- Job: joins one leg of a robot station's welded frame to the floor.
- Datum: the leg's centre, at floor level. The leg is a tube, 50 mm in x and 100 mm in y outside, 42 x 92 inside. It stands on top for good, and is cut to suit this part.
- Floor fixing: one M12 anchor, with a 24 mm washer and room for a socket.
- Room: toward −x, under the station, 100 mm is free from the datum. On the other three sides nothing may stand out more than 5 mm past the leg.
- Load: 1.5 kN down; 0.3 kN of pull at the anchor when the robot brakes hard.
- The closed leg must be able to breathe during welding and oven coating.
- Indoors, with some condensation. 40 a year.

The anchor can only go on the inner side, so the plate is lopsided: 110 x 104 mm, reaching 83 mm inward and 27 mm outward from the leg's centre. The 2 mm that it shows on the other three sides is a ledge for the weld.

The 13.5 mm anchor hole is 30 mm from the leg's face, which leaves 18 mm between washer and tube for the weld and the socket. At 0.3 kN the plate bends at that face with 300 x 30 / (104 x 8² / 6) = 8 MPa, so 8 mm of S235 is ample.

A 10 mm hole under the leg's centre opens into the tube and vents it. The outline and both holes are laser cut in one go. Tumbling takes off the sharp edges, and the plate is powder coated with the frame after welding.

The part in FreeCAD (millimetres):

```python
"""Foot plate."""

import FreeCAD as App
import Part
from FreeCAD import Vector

CLEARANCE = {2.5: 2.9, 3: 3.4, 4: 4.5, 5: 5.5, 6: 6.6, 8: 9, 10: 11, 12: 13.5}
LEG_X = 50
LEG_Y = 100
FOOT_L, FOOT_T = 110, 8


def hole(x, y, d, depth):
    return Part.makeCylinder(d / 2, depth, Vector(x, y, 0))


foot = Part.makeBox(FOOT_L, LEG_Y + 4, FOOT_T, Vector(LEG_X / 2 + 2 - FOOT_L, -(LEG_Y + 4) / 2, 0))
corners = [e for e in foot.Edges if abs(e.Length - FOOT_T) < 1e-6]
foot = foot.makeFillet(3, corners)
foot = foot.cut(hole(-55, 0, CLEARANCE[12], FOOT_T))  # floor anchor
foot = foot.cut(hole(0, 0, 10, FOOT_T))  # vents the leg

result = foot
Part.show(result)
```
